We need the base plate that ties a patrol robot together. Datum: centreline and y = 0, y rearward, mm.
- Steered wheels: axles at y −285 and 345. Keep clear from x 50 outward, from 66 beyond each axle to 52 on its inner side, or 92 outside x 135.
- Two frame tubes, 20 wide, underneath at x ±30.
- Suspension plates, 8 thick with 24 wide tabs on the centreline, 45.5 either side of each axle.
- Battery box, 12 kg, hung at x ±238: M5 at y −115 and 175, M6 at −20 and 80.
- Pedestal: M4 at x ±114, y −83, 57, 197.
- Bumpers: M6 at (±115, −420), (±222, −370), (±140, 434), (±220, 432).
- Covers: M4 from below at x ±76 and ±168, y −424 and 444.
- Battery leads rise at (0, 200).
- M4 by layout for fifteen electrical units, a controller, cover posts and a scanner; two hot resistors, 190 x 40, at (±72, 95).
Bumps reach 3 g. Road spray from below. 40 a year.

Nearly everything here is an outline or a hole, so the part is one flat plate, laser-cut from 4 mm S235 that welds to the tubes and suspension plates. It is 892 mm long and 516 mm wide, and narrows to a 90 mm spine between the wheels.

The battery box sets the bending. At 3 g each side pulls with 12 x 9.81 x 3 / 2 = 177 N, 190 mm out from the weakest line beside the tubes. There 444 mm of plate remains, which gives about 28 MPa.

Four millimetres also takes threads directly: four turns of M6, more of M5 and M4, so no nuts are needed underneath. The tab slots are 0.8 mm larger than the tabs.

Seven windows lighten the plate, but none lies under the resistors, which need unbroken metal to shed heat. The lead slot is 76 x 32 mm with round ends.

The model, in FreeCAD:

```python
"""Floor."""

import math
import FreeCAD as App
import Part
from FreeCAD import Vector

WHEELBASE = 630
MIDDLE_Y = 30
AXLES_Y = (MIDDLE_Y - WHEELBASE / 2, MIDDLE_Y + WHEELBASE / 2)
FRAME_GAP, BULKHEAD_T = 83, 8  # the welded frame leaves room for its coat and for the pull of its seams
FLOOR_T = 4
FLOOR_HALF = 258
FLOOR_FRONT = -436
FLOOR_BACK = 456
SPINE_HALF, STEP_X = 45, 128
WELL_BAY, WELL_STEP, WELL_END = 95, 57, 70  # edges of a wheel well, from its axle
FLOOR_END_HALF = 235
TAB_W, TAB_PLAY = 24, 0.8
LEAD_SLOT, LEAD_SLOT_Y = (76, 32), 200
NOSE_Y = -450
TAIL_Y = 470
SHELL_FEET_X, SHELL_FOOT_IN = (76, 168), 26
POST_HOLE_X = 243
POST_Y = -170
BELLY_SCREWS = [(x, y) for x in (-238, 238) for y in (-145, 145)]
BELLY_LOCKS = [(x, y) for x in (-238, 238) for y in (-50, 50)]  # these M6 screws keep the battery box from sliding off its M5 screws
FRONT_TAB_SCREWS = [(115, -420), (222, -370)]
REAR_TAB_SCREWS = [(140, -434), (220, -432)]
SCANNER_SCREWS = [(-196, -416), (-218, -407)]
PEDESTAL_HALF = 100
PEDESTAL_FRONT = -137
PEDESTAL_BACK = 251
PEDESTAL_Y = (PEDESTAL_FRONT + PEDESTAL_BACK) / 2
PEDESTAL_SCREW_IN = 14
PEDESTAL_PITCH = 140
DRIVER, CONVERTER, RESISTOR = (150, 97, 31, 4, 5, 2), (110, 74, 32, 4, 2, 1), (190, 40, 20, 0, 1, 1)
CONTACTOR, DIODE, IMU = (70, 44, 56, 0, 3, 1), (90, 50, 30, 0, 3, 2), (44, 30, 16, 0, 1, 1)
FUSE_BOX, LOW_FUSE_BOX, RELAY, SONAR_HUB = (130, 50, 40, 0, 5, 2), (110, 50, 36, 0, 4, 1), (130, 50, 34, 0, 7, 2), (110, 40, 20, 0, 5, 2)
DRIVER_AT, CONVERTER_AT, RESISTOR_AT = [(174, 55, 90), (-174, 20, 90)], [(-54, -70, 90), (54, -70, 90)], [(72, 95, 90), (-72, 95, 90)]
CONTACTOR_AT, DIODE_AT, IMU_AT = [(162, 165, 0), (-197, 138, 90), (-149, 138, 90)], (0, 110, 90), (0, 25, 90)  # one contactor for the dock, two for the drives
FUSE_BOX_AT, LOW_FUSE_BOX_AT, RELAY_AT, SONAR_HUB_AT = (-191, 208, 0), (-158, -119, 90), (191, 222, 0), (-208, -119, 90)
EAR = 6
FLOOR_WINDOWS = [(*at[:2], 70, 110) for at in DRIVER_AT] + [(side * 70, -70, 44, 72) for side in (1, -1)]
FLOOR_WINDOWS += [(*at[:2], 90, 28) for at in (FUSE_BOX_AT, RELAY_AT)] + [(*LOW_FUSE_BOX_AT[:2], 30, 72)]  # they lighten the floor, which stays whole under the resistors
CONTROLLER_AT = (180, -104, 90)
HOOD = (124, 88, 18)
HOOD_EAR = 12
HOOD_HOLES = [(x * (HOOD[0] / 2 + HOOD_EAR), y * 30) for x in (-1, 1) for y in (-1, 1)]
CLEAR = {3: 3.4, 4: 4.5, 5: 5.5, 6: 6.6}  # ISO 273 medium


def sin(degrees):
    return math.sin(math.radians(degrees))


def cos(degrees):
    return math.cos(math.radians(degrees))


def both_sides(points):
    return [(side * x, y) for side in (1, -1) for x, y in points]


def spots(at, points):
    """Points of a unit, as they lie on the floor."""
    x0, y0, turn = at
    return [(x0 + x * cos(turn) - y * sin(turn), y0 + x * sin(turn) + y * cos(turn)) for x, y in points]


def rounded(points, radius):
    """A polygon with one corner radius."""
    corners = [Vector(x, y, 0) for x, y in points]
    arcs = []
    for i, corner in enumerate(corners):
        back = (corners[i - 1] - corner).normalize()
        ahead = (corners[(i + 1) % len(corners)] - corner).normalize()
        half_angle = back.getAngle(ahead) / 2
        reach = radius / math.tan(half_angle)
        middle = (back + ahead).normalize() * (radius / math.sin(half_angle) - radius)
        arcs.append((corner + back * reach, corner + middle, corner + ahead * reach))
    edges = []
    for i, (start, middle, end) in enumerate(arcs):
        edges.append(Part.LineSegment(arcs[i - 1][2], start).toShape())
        edges.append(Part.Arc(start, middle, end).toShape())
    return Part.Face(Part.Wire(edges))


PEDESTAL_SCREWS_Y = [PEDESTAL_Y + k * PEDESTAL_PITCH for k in (-1, 0, 1)]
PEDESTAL_FEET = both_sides([(PEDESTAL_HALF + PEDESTAL_SCREW_IN, y) for y in PEDESTAL_SCREWS_Y])


def ears(at, unit):
    """The two screw holes of a bought unit."""
    return spots(at, both_sides([(unit[0] / 2 - EAR, 0)]))


BULKHEAD_Y = [y + side * (FRAME_GAP + BULKHEAD_T) / 2 for y in AXLES_Y for side in (-1, 1)]
SHELL_FEET = [(s * x, y) for y in (NOSE_Y + SHELL_FOOT_IN, TAIL_Y - SHELL_FOOT_IN) for s in (1, -1) for x in SHELL_FEET_X]
BUMPER_SCREWS = both_sides(FRONT_TAB_SCREWS) + both_sides([(x, -y) for x, y in REAR_TAB_SCREWS])
POST_SCREWS = both_sides([(POST_HOLE_X, POST_Y + dy) for dy in (-10, 10)])
BELLY_FEET, LOCK_FEET = ([(x, MIDDLE_Y + y) for x, y in holes] for holes in (BELLY_SCREWS, BELLY_LOCKS))
UNITS = [(DRIVER_AT, DRIVER), (CONVERTER_AT, CONVERTER), (RESISTOR_AT, RESISTOR), (CONTACTOR_AT, CONTACTOR), ([DIODE_AT], DIODE), ([IMU_AT], IMU),
         ([FUSE_BOX_AT], FUSE_BOX), ([LOW_FUSE_BOX_AT], LOW_FUSE_BOX), ([RELAY_AT], RELAY), ([SONAR_HUB_AT], SONAR_HUB)]
UNIT_SCREWS = [hole for places, unit in UNITS for at in places for hole in ears(at, unit)]
HOOD_SCREWS = spots(CONTROLLER_AT, HOOD_HOLES)
FLOOR_THREADS = {6: BUMPER_SCREWS + LOCK_FEET, 5: BELLY_FEET, 4: PEDESTAL_FEET + UNIT_SCREWS + HOOD_SCREWS + POST_SCREWS + SCANNER_SCREWS}

well = [(FLOOR_END_HALF, -WELL_END), (SPINE_HALF, -WELL_END), (SPINE_HALF, WELL_STEP), (STEP_X, WELL_STEP), (STEP_X, WELL_BAY), (FLOOR_HALF, WELL_BAY)]
nose = [(FLOOR_END_HALF - 50, FLOOR_FRONT), (FLOOR_END_HALF, FLOOR_FRONT + 25)]
tail = [(FLOOR_END_HALF, FLOOR_BACK - 14), (FLOOR_END_HALF - 25, FLOOR_BACK)]
half = [*nose, *[(x, AXLES_Y[0] + y) for x, y in well], *[(x, AXLES_Y[1] - y) for x, y in reversed(well)], *tail]
up = Vector(0, 0, FLOOR_T)
floor = rounded(half + [(-x, y) for x, y in reversed(half)], 6).extrude(up)

cuts = []
for x, y, w, h in FLOOR_WINDOWS:
    window = [(x - w / 2, y - h / 2), (x + w / 2, y - h / 2), (x + w / 2, y + h / 2), (x - w / 2, y + h / 2)]
    cuts.append(rounded(window, 12).extrude(up))

slot_r = LEAD_SLOT[1] / 2
slot_low = LEAD_SLOT_Y - LEAD_SLOT[0] / 2 + slot_r
slot_high = LEAD_SLOT_Y + LEAD_SLOT[0] / 2 - slot_r
slot = Part.Wire([
    Part.LineSegment(Vector(slot_r, slot_low, 0), Vector(slot_r, slot_high, 0)).toShape(),
    Part.Arc(Vector(slot_r, slot_high, 0), Vector(0, slot_high + slot_r, 0), Vector(-slot_r, slot_high, 0)).toShape(),
    Part.LineSegment(Vector(-slot_r, slot_high, 0), Vector(-slot_r, slot_low, 0)).toShape(),
    Part.Arc(Vector(-slot_r, slot_low, 0), Vector(0, slot_low - slot_r, 0), Vector(slot_r, slot_low, 0)).toShape(),
])
cuts.append(Part.Face(slot).extrude(up))

tab_w, tab_t = TAB_W + TAB_PLAY, BULKHEAD_T + TAB_PLAY
for y in BULKHEAD_Y:
    cuts.append(Part.makeBox(tab_w, tab_t, FLOOR_T, Vector(-tab_w / 2, y - tab_t / 2, 0)))

for d, holes in (*FLOOR_THREADS.items(), (CLEAR[4], SHELL_FEET)):
    for x, y in holes:
        cuts.append(Part.makeCylinder(d / 2, FLOOR_T, Vector(x, y, 0)))

result = floor.cut(cuts)
Part.show(result)
```
